Pulling this pin with two fingers releases the head of a massage robot. Measured inward from a flat on the coupling, the pin runs through a 10 mm pocket 6 mm deep and then a 5 mm reamed hole to the head's stem at 15 mm, where it must enter a 5.1 mm hole by 4 mm and come fully clear when pulled; outside the flat sits a block 8 mm thick with a 5.2 mm hole. A coil spring, 6 mm inside and 7 mm outside, rests 5 mm deep in the block and must push the pin inward, the pin must not come out of the block, and it meets oil and disinfectant; 200 a year.

A pin that is wiped daily and slides in aluminium should not rust, so I turn it from 303 stainless, which machines freely. The shank is 4.96 mm thick and reaches 19 mm below the flat, 4 mm into the stem. Its tip is chamfered to find the hole.

A groove 4 mm in diameter holds a snap clip 4.6 mm below the flat. The spring pushes on this clip, and the clip stops against the block when the pin is pulled. The stroke of 4.6 mm clears the 4 mm bite by 0.6 mm.

Outside, a 7 mm neck rests on the block and sets the depth. It carries a 12 mm knob and leaves 3.5 mm underneath for two fingertips.

The part in CadQuery (millimetres):

```python
"""Latch plunger. Two fingertips go under its knob. z = 0 is the coupling's flat, and z runs outward to the knob."""

import cadquery as cq

SLIP = 0.04
STEM_D = 28
LATCH_FLAT = 29
LATCH = (21, 20, 8)
LATCH_PIN = 5
LATCH_BITE = 4
LATCH_STROKE = 4.6
CLIP = (4, 9, 0.7)

CLIP_GROOVE = (CLIP[0], -LATCH_STROKE - CLIP[2] - 0.05, 0.05 - LATCH_STROKE)  # DIN 6799
grooved = True

tip, d, top = STEM_D / 2 - LATCH_BITE - LATCH_FLAT, LATCH_PIN - SLIP, LATCH[2]
profile = [(0, tip), (d - 1, tip), (d, tip + 0.8), (d, top), (7, top), (7, top + 3.5), (11, top + 3.5), (12, top + 4), (12, top + 6), (0, top + 6)]  # (diameter, z)
pin = (
    cq.Workplane("XZ")
    .polyline([(diameter / 2, z) for diameter, z in profile])
    .close()
    .revolve(360, (0, 0), (0, 1))
    .faces(">Z")
    .edges()
    .fillet(1)
)
if grooved:
    inside, z0, z1 = CLIP_GROOVE
    groove = cq.Workplane("XY", origin=(0, 0, z0)).circle(LATCH_PIN / 2).circle(inside / 2).extrude(z1 - z0)
    pin = pin.cut(groove)

result = pin
```
